Two bracket halves link a toy lift's basket to its boom and let a small cylinder tilt it; this is the right one. Datum: the tilt axis in the middle plane, basket level; x rearward, y right, z up.

The boom's tip encloses the bracket. Its inner wall lies at y 8.6 and carries a 4 mm peg, 3 long, on the axis. The rod's eye, 2.6 mm thick, sits in the middle at x −5.2, z −9.7. The left half brings the eye's axle, which ends in a 3.6 mm peg, 3 long, from y 1.5, and a 2.6 mm peg at the seam at x −11.6, z −11.5.

The basket's rear wall has its outer face at x −15.5 and its top edge at z −6. A slot 5.2 mm high at z −10 runs from y 6.3 to 8.15, with a catch on the outer side 5.3 mm in.

The rod pushes with up to 79 N while the basket tilts 70 degrees. 50,000 a year, for indoor play.

The cylinder's 79 N enters in the middle, between the halves, while the plate that leads it to the basket lies at the side. The eye's axle must therefore not bend. Its peg ends in a boss that stands on the plate and reaches in to y 1.5. Ribs 1.1 mm thick tie that boss to the hub on one side and to the socket at the seam on the other.

The plate is 1.4 mm thick with its outer face at y 8.4, which leaves 0.2 mm to the boom. The hub is bored 4.3 mm for the boom's peg and reaches in to the seam.

Towards the basket the plate has a straight edge that bears on the rear wall. One hook, 1.05 mm thick and 5.5 mm long, snaps into the slot. A lip reaches 6 mm in over the top of the wall, so that a push on the basket from below bears on the lip too.

ABS, injection moulded, suits the hook, which is strained 2.1% on its way in.

The part in FreeCAD (millimetres):

```python
"""Bracket right."""

import math
import FreeCAD as App
import Part
from FreeCAD import Vector

WALL = 1.4
THIN = 1.1  # rims, ribs and small shells
FIT_DRAFT = 0.6  # axles, bores and long posts
LEAD = 0.3  # lead-in chamfers
PLAY = 0.2  # at each side of a fork, and under a barb
RUN = 0.3  # on a running diameter
TIGHT = 0.08  # interference of tabs in their slots and of round pegs in hexagonal holes
PEG, PEG_LEN, BOSS = 2.6, 3.0, 4.8
MAIN_PIN = 4.0
SNAP_LEN, SNAP_W, SNAP_T, SNAP_HEAD = 5.5, 5.0, 1.05, 1.2  # the kit's snap hook, strained 2.1% on its way in
BARB = 0.5
AXLE_STEP = 0.4
UPPER_Y = 10.0
BASKET_X = (-52.0, -15.5)
REAR_SILL = -6.0
BRACKET_Y, BRACKET_HUB, BRACKET_LIP, BRACKET_Z = UPPER_Y - WALL - PLAY, 3.8, 6.0, -19.5
BRACKET_SNAP_Z, BRACKET_PEG = -10.0, (-11.6, -11.5)
ROD_T = 2.6
BASKET_CRANK = (-5.2, -9.7)


def slope(depth, angle=FIT_DRAFT):
    return depth * math.tan(math.radians(angle))


def polygon(points):
    return Part.makePolygon(points + points[:1])


def drafted(start, end, width, root, tip):
    """A straight rib between two (x, z) spots; its sides lean in from root to tip by the draft angle."""
    a, b = Vector(start[0], 0, start[1]), Vector(end[0], 0, end[1])
    along = (b - a).normalize()
    across = along.cross(Vector(0, 1, 0))
    sections = []
    for y, inset in ((root, 0), (tip, slope(abs(root - tip)))):
        u, v, up = along * inset, across * (width / 2 - inset), Vector(0, y, 0)
        sections.append(polygon([a + u - v + up, b - u - v + up, b - u + v + up, a + u + v + up]))
    return Part.makeLoft(sections, True, True)


def turned(spot, start, end):
    """A cone along y at an (x, z) spot, between two pairs of (diameter, y)."""
    (d0, y0), (d1, y1) = start, end
    return Part.makeCone(d0 / 2, d1 / 2, abs(y1 - y0), Vector(spot[0], y0, spot[1]), Vector(0, math.copysign(1, y1 - y0), 0))


def post(spot, d, start, end):
    """A post that is d across at start and widens toward end."""
    return turned(spot, (d, start), (d + 2 * slope(abs(end - start)), end))


def peg_hole(spot, start, end, d=PEG):
    """Hexagonal hole with a lead-in; the flats grip a round peg of diameter d and yield without splitting the boss."""
    across = d - TIGHT
    radius = across / math.sqrt(3)
    corners = [
        Vector(spot[0] + radius * math.cos(k * math.tau / 6), start, spot[1] + radius * math.sin(k * math.tau / 6))
        for k in range(6)
    ]
    hole = Part.Face(polygon(corners)).extrude(Vector(0, end - start, 0))
    lead = turned(spot, (across + 2 * LEAD, start), (across - PLAY, start + LEAD + PLAY / 2))
    return [hole, lead]


def cored(spot, start, end, d=PEG):
    """Cores a boss out beyond its peg hole."""
    wide = d - TIGHT - PLAY
    return turned(spot, (wide, start), (wide - 2 * slope(end - start), end))


def socket(spot, start, root, d=PEG):
    """A boss from start to the wall at root, and its holes for a peg of diameter d."""
    boss = post(spot, d + BOSS - PEG, start, root)
    holes = peg_hole(spot, start, start + PEG_LEN, d) + [cored(spot, start + PEG_LEN, root, d)]
    return boss, holes


def bearing(spot, d, start, root, outside):
    """A boss from the wall at root in to start, and its bore for a pin of diameter d."""
    hole = d + RUN
    boss = post(spot, hole + 2 * THIN, start, root)
    bore = [
        post(spot, hole, root, start),
        Part.makeCylinder(hole / 2, outside - LEAD - root, Vector(spot[0], root, spot[1]), Vector(0, 1, 0)),
        turned(spot, (hole, outside - LEAD), (hole + 2 * LEAD, outside)),
    ]
    return boss, bore


def hook(x, y, z):
    """Snap hook toward -x with a ramp and a square catch; its barb points to +y."""
    end = SNAP_LEN + SNAP_HEAD
    section = [(-SNAP_T, 0), (0, 0), (0, SNAP_LEN), (BARB, SNAP_LEN), (BARB, SNAP_LEN + PLAY), (0, end), (-SNAP_T, end)]
    points = [Vector(x - along, y + out, z - SNAP_W / 2) for out, along in section]
    return Part.Face(polygon(points)).extrude(Vector(0, 0, SNAP_W))


BRACKET_X = BASKET_X[1]
BRACKET_HOOK_Y = BRACKET_Y - WALL + SNAP_T

root, sill = BRACKET_Y - WALL, REAR_SILL + WALL

outline = [
    (BRACKET_X, BRACKET_Z), (BRACKET_X + 4, BRACKET_Z), (BASKET_CRANK[0] + 2.4, BASKET_CRANK[1] - 2.4),
    (2.8, -2), (-2, 2.8), (BRACKET_X + 6, sill), (BRACKET_X, sill),
]
plate = Part.Face(polygon([Vector(x, root, z) for x, z in outline])).extrude(Vector(0, WALL, 0))
discs = [
    Part.makeCylinder(BRACKET_HUB, WALL, Vector(x, root, z), Vector(0, 1, 0))
    for x, z in ((0, 0), BASKET_CRANK)
]
lip = Part.makeBox(BRACKET_LIP + 1, WALL, WALL, Vector(BRACKET_X - BRACKET_LIP, root, REAR_SILL))

middle = (REAR_SILL + sill) / 2
ledge = drafted((BRACKET_X - BRACKET_LIP, middle), (BRACKET_X + 6, middle), WALL, root, 0)

# ribs that brace the crank's post against the hub and the peg
rib_end = ROD_T / 2 + 2 * PLAY
ribs = [
    drafted((0, 0), BASKET_CRANK, THIN, root, rib_end),
    drafted(BASKET_CRANK, BRACKET_PEG, THIN, root, rib_end),
]

hub, bore = bearing((0, 0), MAIN_PIN, 0, root, BRACKET_Y)
snap = hook(BRACKET_X, BRACKET_HOOK_Y, BRACKET_SNAP_Z)
peg_boss, peg_holes = socket(BRACKET_PEG, 0, root)
crank_boss, crank_holes = socket(BASKET_CRANK, ROD_T / 2 + PLAY, root, MAIN_PIN - AXLE_STEP)

part = plate.multiFuse(discs + [lip, ledge] + ribs + [hub, snap, peg_boss, crank_boss]).removeSplitter()
for hole in bore + peg_holes + crank_holes:
    part = part.cut(hole)

result = part.removeSplitter()
Part.show(result)
```
